Please design the plate that closes the front of a welded cable box, toward the robot's base. Heights are from the shop floor, widths from the box's middle.

- The box's floor has its top at 35 mm and the lid its underside at 190.
- The 2 mm side wall ends in two flat lips that face each other across an opening 396 mm wide. Behind each lip there is flat room out to 222 mm from the middle.
- Ten cables pass through in a slit rubber grommet. It needs a round hole of 70 mm, centred at height 95, in sheet 3 mm thick.
- An M6 earth stud with a 10 mm flange is welded on inside, 110 mm to one side at height 112.5.

The seams must be tight against splash, and the cables may be tugged. We build 500 boxes a year.

The grommet's groove sets the thickness: 3 mm. DC01 sheet welds readily to the rest of the box and takes the earth stud, so the part is a flat laser-cut plate with one 70 mm hole.

It fills the full height between floor and lid, 155 mm, with square corners, so the weld can run round without a gap to bridge. It is 432 mm wide. Set behind the lips, it laps each by (432 − 396) / 2 = 18 mm, and its edges stop 6 mm short of the wall's bends. The lap means the width needs no close fit, and a tug on the cables toward the base presses the plate against the lips instead of pulling on the seam.

The stud needs no hole, as it is welded to the face; a hole would be one more place to seal. The plate is painted after welding, with the box.

The model, in CadQuery:

```python
"""Connector box front."""

import cadquery as cq

BLOCK_TOP = 190
BASE_PORT = (0, 95)
HARNESS_PORT_D = 70
BOX_LOW = 35
BOX_MIDDLE = (BOX_LOW + BLOCK_TOP) / 2
BOX_FRONT_WIDTH, BOX_FRONT_THICK = 432, 3

result = (
    cq.Workplane("XY")
    .center(0, BOX_MIDDLE)
    .rect(BOX_FRONT_WIDTH, BLOCK_TOP - BOX_LOW)
    .center(0, BASE_PORT[1] - BOX_MIDDLE)
    .circle(HARNESS_PORT_D / 2)
    .extrude(BOX_FRONT_THICK)
)
```
